- Connects two fittings in the vacuum line of a small oven, behind its control panel.
- Both fittings are 3/8 in compression ends for 9.53 mm tube. They face the same way, with parallel axes 80 mm apart, and the tube bottoms in both at the same depth.
- Datum: the tube's end. Nut and ferrule need up to 17 mm of straight, round tube from there.
- Clear bore elsewhere in the line: 7.1 mm.
- 1 bar from outside; air, water vapour and nitrogen near room temperature.
- Three in each oven, so 900 a year. All should be the same piece.

Two fittings that face the same way ask for a U. Bent from one length of tube, it has no joints except the two at its ends.

The tube is stainless 304, 9.53 mm outside for the ferrules, with a 0.9 mm wall. That leaves 7.7 mm inside, wider than the line's clear bore. Pressure hardly loads it: 0.1 x 4.3 / 0.9 is about 0.5 MPa.

Both bends have a 20 mm centre-line radius, about twice the tube's diameter, so one bending die does all. The legs reach 42 mm to the crossing's centre line. Less the bend, 22 mm of each leg stay straight, 5 mm more than the nut needs. Between the bends another 40 mm are straight, for the bender's clamp. The two ends are cut level, so both bottom together.

The model, in build123d:

```python
"""Tube loop."""

from build123d import *

SPAN = 80
TUBE_D = 9.53
TUBE_WALL = 0.9
TUBE_R = 20
LOOP_LEG = 42
SUB = Mode.SUBTRACT
LOOP_PATH = [(0, 0, 0), (0, 0, LOOP_LEG), (SPAN, 0, LOOP_LEG), (SPAN, 0, 0)]
path = LOOP_PATH
radius = TUBE_R
d = TUBE_D
wall = TUBE_WALL

with BuildPart() as p:
    with BuildLine() as centre:
        FilletPolyline(*path, radius=radius)
    with BuildSketch(Plane(path[0], z_dir=Vector(path[1]) - Vector(path[0]))):
        Circle(d / 2)
        if wall:
            Circle(d / 2 - wall, mode=SUB)
    sweep(path=centre.wire())

result = p.part
```
